This piece centres a servo on a strain wave reducer and keeps the reducer's grease in. Datum: the reducer's flange, facing down, with a centring bore of 85 H7, 2 deep. The flange sits on a casting land 11 thick with a 92 bore. Below the land is a recess of 114 diameter, 3 deep and open below. On a 102 circle the land has four M4 threads at 0, 90, 180 and 270°, and twelve M4 screw heads, 7 across and 4 high, every 30° from 15°.

The motor's face must sit 16 below the datum. It has a pilot of 50, 3 high, four M5 screws on 70 at 45°, and a 14 shaft. The wave generator's 24 mm hub ends 1 below the datum. Peak motor torque is about 4 N m. The motor must draw out downward, generator and all, while the reducer stays screwed on. 200 a year.

Everything that matters here is round and coaxial, so it is turned from 6061-T6 and then drilled and tapped.

A spigot of 84.99 mm enters the reducer's bore by 1.5 mm, and a 50 mm bore takes the motor's pilot; these two fits line the shaft up with the reducer. A 113 mm rim, 5 thick, seats under the land, and four M4 screws of its own hold it, so it comes down with the motor. Twelve 8 mm holes let the rim pass over the reducer's screw heads.

The body is 91.8 mm, a loose fit in the 92 bore. Near the top it steps to 88, leaving 1.15 mm of height for a 1.5 mm O-ring against the flange. The top face stops 0.1 mm short, so the rim seats first. A 24 mm bore takes a lip seal for the shaft, and a well 56 wide gives the generator's hub 3 mm of clearance below.

The model, in build123d:

```python
"""Shoulder adapter. Origin in the motor's face, 16 below the reducer's flange; z points up to the reducer."""

import math
from build123d import *

PITCH = {3: 0.5, 4: 0.7, 5: 0.8, 6: 1, 16: 2, 32: 1.5}
CLEAR = {3: 3.4, 4: 4.5, 5: 5.5, 6: 6.6, 10: 11}  # clearance holes
SINK = {3: (6.5, 3.5), 4: (8, 4.5), 5: (10, 5.5), 6: (11, 4)}  # counterbores: diameter, depth
RUNOUT = 3  # pitches drilled past a blind thread
THREAD = dict(bottom=8, panel=7.5, rim=7.5, rail=10, nose=10, spline=7.5, cap=9.5, motor=8.2, hub=10.8, screw=8, post=9, earth=8, bar=14, rod=11.5)  # depths of blind threads
POINT = 140  # drill point
CLOSE_FIT = 0.01
LEAD = 0.5  # lead-in chamfers
GROOVE_H = 1.15
SHOULDER = dict(size=25, od=110, flange=3.5, ring=24.5, length=34, body=85, teeth=63.5, outer=(102, 12, 15), inner=(77, 16, 0), screw=4, tapped=True)
SEAL_D, SEAL_W, SEAL_LIP = 24, 6, 16  # lip seal, and the bore behind it
SHOULDER_ADAPTER = dict(reducer=SHOULDER, rim=113, passage=92, o_ring=88, holes=(SHOULDER["outer"][0], 4, 0))
LAND, ADAPTER_RIM = 11, 5  # the casting between reducer and adapter; the adapter's rim
MOTOR_GAP = LAND + ADAPTER_RIM  # from the flexspline's flange back to the motor's face
SPIGOT_H = 1.5
PASSAGE_PLAY = 0.2
ADAPTER_WELL = 56
ADAPTER_FLOOR = 12
FRAME60 = dict(side=60, corner=80, flange=9, pilot=50, fit=CLOSE_FIT, spigot=3, holes=(70, 4, 45), screw=5, shaft=14, reach=30, bore=34)


def circle_of(holes, x=0):
    """Points of a bolt circle: diameter, count, first angle."""
    d, count, first = holes
    return [(x + d / 2 * math.cos(a), d / 2 * math.sin(a)) for a in (math.radians(first + 360 * k / count) for k in range(count))]


def under(points, z):
    """Places on a face that looks down."""
    return [Location((x, y, z), (180, 0, 0)) for x, y in points]


def turned(profile):
    """A solid about z from its half section, as (radius, z)."""
    with BuildPart(mode=Mode.PRIVATE) as part:
        with BuildSketch(Plane.XZ):
            with BuildLine():
                Polyline(*profile, close=True)
            make_face()
        revolve(axis=Axis.Z)
    return part.part


def cut(tool, places):
    with Locations(*places):
        add(tool, mode=Mode.SUBTRACT)


def hole(places, d, depth, lead=0.0):
    """Plain holes or seats, down from their places, with a lead-in."""
    mouth = [(d / 2 + lead, 0), (d / 2, -lead)] if lead else [(d / 2, 0)]
    cut(turned([(0, 0), *mouth, (d / 2, -depth), (0, -depth)]), places)


def point(d):
    return d / 2 / math.tan(math.radians(POINT / 2))


def tapped(places, m, depth):
    """Blind threads, with the tap drill's hole beyond them."""
    core, deep = m - PITCH[m], depth + RUNOUT * PITCH[m]
    cut(turned([(0, 0), (m / 2, 0), (m / 2, -depth), (core / 2, -depth), (core / 2, -deep), (0, -deep - point(core))]), places)


def adapter_inside():
    """The motor's pilot, the lip seal's seat and the lip behind it."""
    pilot, deep = FRAME60["pilot"] / 2, FRAME60["spigot"] + 0.5
    return [(pilot + LEAD, 0), (pilot, LEAD), (pilot, deep), (SEAL_D / 2 + LEAD, deep), (SEAL_D / 2, deep + LEAD), (SEAL_D / 2, deep + SEAL_W), (SEAL_LIP / 2, deep + SEAL_W)]


ADAPTER_FACE, ADAPTER_TIP = MOTOR_GAP - 0.1, MOTOR_GAP + SPIGOT_H  # the rim seats, not this face


def adapter_outside(spec):
    """Rim, body, the O-ring's neck, and the spigot that enters the flexspline."""
    rim, body, neck, spigot, step = spec["rim"] / 2, (spec["passage"] - PASSAGE_PLAY) / 2, spec["o_ring"] / 2, (spec["reducer"]["body"] - CLOSE_FIT) / 2, MOTOR_GAP - GROOVE_H
    return [(rim - LEAD, 0), (rim, LEAD), (rim, ADAPTER_RIM), (body, ADAPTER_RIM), (body, step - 0.3), (body - 0.3, step), (neck, step), (neck, ADAPTER_FACE),
            (spigot, ADAPTER_FACE), (spigot, ADAPTER_TIP - LEAD), (spigot - LEAD, ADAPTER_TIP)]


def adapter_well():
    return [(ADAPTER_WELL / 2, ADAPTER_TIP), (ADAPTER_WELL / 2, ADAPTER_FLOOR), (SEAL_LIP / 2, ADAPTER_FLOOR)]


def adapter_body(spec):
    with BuildPart(mode=Mode.PRIVATE) as adapter:
        add(turned(adapter_outside(spec) + adapter_well() + adapter_inside()[::-1]))
        tapped(under(circle_of(FRAME60["holes"]), 0), 5, THREAD["motor"])
        hole(under(circle_of(spec["holes"]), 0), CLEAR[spec["reducer"]["screw"]], ADAPTER_RIM)
    return adapter.part


with BuildPart() as adapter:
    add(adapter_body(SHOULDER_ADAPTER))
    hole(under(circle_of(SHOULDER["outer"]), 0), SINK[4][0], ADAPTER_RIM)  # the rim passes over the heads of the reducer's screws

result = adapter.part
```
